- One of two upper arms of a parallelogram that raises a crawler's camera head. They keep the head level.
- Pivots: 194 mm apart. Each has a flanged plain bush, 8 x 10 mm, 5 mm long under a 1 mm flange, on a journal 6.4 mm long between shoulder and washer.
- Swing: 4.5° to 84.5° above level.
- Lower link: same plane, same length, parallel. At the top of the swing its centre line is only 23 mm below this one's, and its edge rises 16.4 mm toward it, but only 10.4 mm beside this link's foot eye.
- Housing: a wall stands 11 mm behind the foot pivot's axis.
- Load: the head pulls with about 160 N at the top; allow three times that for jolts, on one arm.
- Wet, gritty, knocked against pipe walls.
- 400 a year.

Strength is easily met here; room is the problem. At the top of the swing 23 − 16.4 leaves 6.6 mm below this link's centre line, so between the eyes its lower edge stays within 5 mm of that line, and within 4 at the tightest place, which leaves 2.6 mm of gap. The foot eye reaches 10 mm down, where the lower link rises only 10.4 mm: 2.6 mm again. The missing height goes on the upper side, where the edge bows to about 12 mm at mid length.

The section there is about 16.5 x 5 mm, its middle 4 mm off the line of pull. With 480 N it sees 6 MPa of tension and 8 of bending.

The eyes have a 10 mm radius, 1 mm clear of the housing's wall. The plate is 5 mm thick: with the bush's 1 mm flange it fills 6 of the journal's 6.4 mm.

I cut it by laser from stainless 304, which stands knocks and sewage without a coating. Both 10 mm eyes are reamed in one jig, so all links have the same length. Tumbling rounds the edges.

CAD program (build123d, mm):

```python
"""Upper link."""

import math
from build123d import *

LINK = 194
LINK_T = 5
LINK_EYE = 10
X, Y, Z = "XYZ"


def across(axis, at):
    """The sketch plane square to an axis. Its coordinates are y, z for X; x, z for Y; x, y for Z."""
    return {X: Plane.YZ.offset(at), Y: Plane.XZ.offset(-at), Z: Plane.XY.offset(at)}[axis]


def outline(*corners):
    """A closed wire through corners (u, v) or (u, v, radius)."""
    points, runs = [Vector(c[0], c[1]) for c in corners], []
    for k, corner in enumerate(corners):
        here, radius = points[k], corner[2] if len(corner) > 2 else 0
        back, on = (points[k - 1] - here).normalized(), (points[(k + 1) % len(points)] - here).normalized()
        half = math.acos(max(-1, min(1, back.dot(on)))) / 2
        if radius:
            middle = here + (back + on).normalized() * (radius / math.sin(half) - radius)
            runs.append([here + back * (radius / math.tan(half)), middle, here + on * (radius / math.tan(half))])
        else:
            runs.append([here])
    edges = []
    for run, following in zip(runs, runs[1:] + runs[:1]):
        if len(run) == 3:
            edges.append(Edge.make_three_point_arc(*run))
        if (run[-1] - following[0]).length > 1e-6:
            edges.append(Edge.make_line(run[-1], following[0]))
    return Wire(edges)


def shape(*corners):
    return Face(outline(*corners))


def disc(d, at=(0, 0)):
    return Face(Wire.make_circle(d / 2, Plane(origin=(*at, 0))))


def pad(axis, start, end, *sketches, mode=Mode.ADD):
    """Extrudes sketches along an axis from start to end."""
    way = Vector(*(int(axis == a) for a in "XYZ")) * (1 if end > start else -1)
    return extrude([across(axis, start) * sketch for sketch in sketches], abs(end - start), dir=way, mode=mode)


def pocket(axis, start, end, *sketches):
    pad(axis, start, end, *sketches, mode=Mode.SUBTRACT)


def holes(axis, start, end, d, spots=((0, 0),)):
    pocket(axis, start, end, *(disc(d, spot) for spot in spots))


def link_end(x, way):
    """Corners that close a link with a round eye."""
    return [(x + way * LINK_EYE, -way * LINK_EYE, LINK_EYE), (x + way * LINK_EYE, way * LINK_EYE, LINK_EYE)]


with BuildPart() as link:
    pad(Z, 0, LINK_T, shape(*link_end(0, -1), (4, -LINK_EYE, 12), (16, -5, 20), (LINK - 17, -3.5, 20), (LINK - 4, -LINK_EYE, 12),
                            *link_end(LINK, 1), (LINK - 3, LINK_EYE, 15), (170, 14.5, 60), (24, LINK_EYE, 100)))
    holes(Z, 0, LINK_T, 10, [(0, 0), (LINK, 0)])

result = link.part
```
